Job: to carry the battery plate of a small balancing robot 70 mm above the washers on the plate below. Four posts share the work. The datum is the post's lower face.

- At 0: a washer of 0.5 mm, then a 4 mm acrylic plate, with an M3 × 10 screw from below.
- At 70 mm: a washer of 0.8 mm, then a 4 mm acrylic plate, with an M3 × 10 screw from above.
- Both screws have locking patches, and the post must not turn while they are driven.
- A USB plug passes 3.7 mm from the post's axis.
- A hand on the battery plate gives each post 25 N of compression and up to 0.94 N m of bending at the upper end.
- Dry indoor use. The yearly need is 40.

Both ends take screws, so the simplest post is a length of hexagon bar, faced, drilled and tapped in the lathe. The flats take a spanner while the patched screws go in.

I use aluminium 6061-T6, 5 mm across flats. The corners reach 2.9 mm from the axis and leave 0.8 mm to the USB plug. The weakest section is the upper end, where the chamfer leaves a 4.8 mm face around the thread's 3.4 mm mouth. There 0.94 N m gives 940 / 8.1 = 116 MPa, under half of the yield strength.

Each end is threaded for 8 mm and drilled to 10.5 mm, so the tap has room to run out. The screws reach 5.5 mm into the lower end and 5.2 mm into the upper, well over one diameter. The post is the same from either end and cannot be fitted upside down.

The part in FreeCAD (millimetres):

```python
"""Upper post."""

import FreeCAD as App
import Part
from FreeCAD import Vector
from math import cos, radians, sin, sqrt, tan

POST_AF = 5
POST_LAND = 4.8
UPPER_POST_L = 70
POST_THREAD, POST_DRILL = 8, 10.5
M3 = 3
M3_CORE = 2.5


def drill_point(d):
    return d / 2 / tan(radians(59))


length = UPPER_POST_L
tapped = [0, UPPER_POST_L]

land = POST_LAND / 2
radius = POST_AF / sqrt(3)
corners = [Vector(radius * cos(radians(60 * i)), radius * sin(radians(60 * i)), 0) for i in range(6)]
bar = Part.Face(Part.makePolygon(corners + corners[:1])).extrude(Vector(0, 0, length))

# 45 degree chamfers turned on both ends
turned = Part.makeCylinder(land + 1, length - 2, Vector(0, 0, 1)).multiFuse([
    Part.makeCone(land, land + 1, 1),
    Part.makeCone(land + 1, land, 1, Vector(0, 0, length - 1)),
]).removeSplitter()
bar = bar.common(turned)

for z in tapped:
    end = Vector(0, 0, z)
    inward = Vector(0, 0, -1 if z else 1)
    bar = bar.cut(Part.makeCylinder(M3 / 2, POST_THREAD, end, inward))
    bar = bar.cut(Part.makeCone(M3 / 2 + 0.2, M3 / 2, 0.2, end, inward))
    bar = bar.cut(Part.makeCylinder(M3_CORE / 2, POST_DRILL, end, inward))
    bar = bar.cut(Part.makeCone(M3_CORE / 2, 0, drill_point(M3_CORE), end + inward * POST_DRILL, inward))

result = bar.removeSplitter()
Part.show(result)
```
